- One sheet of a servo motor's rotor core, which is 100 mm long and built as four like segments.
- Datum: the shaft's axis.
- Shaft: a knurled seat with ground crests, 25.06 mm across. The core is pressed on and passes up to 32 N m.
- Magnets: eight around each segment, 25 mm long, inner radius 27 mm, each covering 36°. They slide in endwise with glue and must sit within about a quarter of a degree.
- The press turns each segment 3.75° from the last, holding it by two pins.
- Up to 6,000 rpm, with quick starts and stops: low inertia is wanted.
- 2,000,000 a year.

Two million sheets a year call for a progressive die. The sheet is 0.5 mm M400-50A, so 50 bonded sheets make a 25 mm segment, the length of one magnet.

The rim is 54 mm across to suit the magnets. Between neighbours it has a nub 4 mm wide and 1 mm high. The gap there is 4.2 mm, so each magnet has about 0.1 mm of play a side, a quarter of a degree, and needs no gluing jig.

Eight holes of 7 mm on a 39 mm circle do two jobs: they lower the inertia, and the press's pins go into two of them. They lie under the middle of the poles, where the flux parts to either side and least runs around the core. At least 3.5 mm of steel remains on both sides of a hole.

The bore is 25 mm. The 0.06 mm of interference lets the knurl's crests bite into the punched edges.

The model, in CadQuery:

```python
"""Rotor lamination."""

import math
import cadquery as cq

SHEET = 0.5
POLES = 8
CORE_D, CORE_BORE, CORE_HOLE, CORE_HOLE_CIRCLE = 54, 25, 7, 39
NUB_W, NUB_H, NUB_R = 4, 1, 0.25  # between the magnets, which they place within a quarter of a degree


def polar(radius, degrees):
    return radius * math.cos(math.radians(degrees)), radius * math.sin(math.radians(degrees))


CORE_HOLES = [polar(CORE_HOLE_CIRCLE / 2, 360 / POLES * k) for k in range(POLES)]  # under the poles; they lower the inertia, and take the pins that step the rows

nubs = (
    cq.Workplane("XY")
    .polarArray(CORE_D / 2, 180 / POLES, 360, POLES)
    .rect(2 * NUB_H, NUB_W)
    .extrude(SHEET)
    .edges("|Z")
    .fillet(NUB_R)
)

lamination = (
    cq.Workplane("XY")
    .circle(CORE_D / 2)
    .circle(CORE_BORE / 2)
    .pushPoints(CORE_HOLES)
    .circle(CORE_HOLE / 2)
    .extrude(SHEET)
    .union(nubs)
)

result = lamination
```
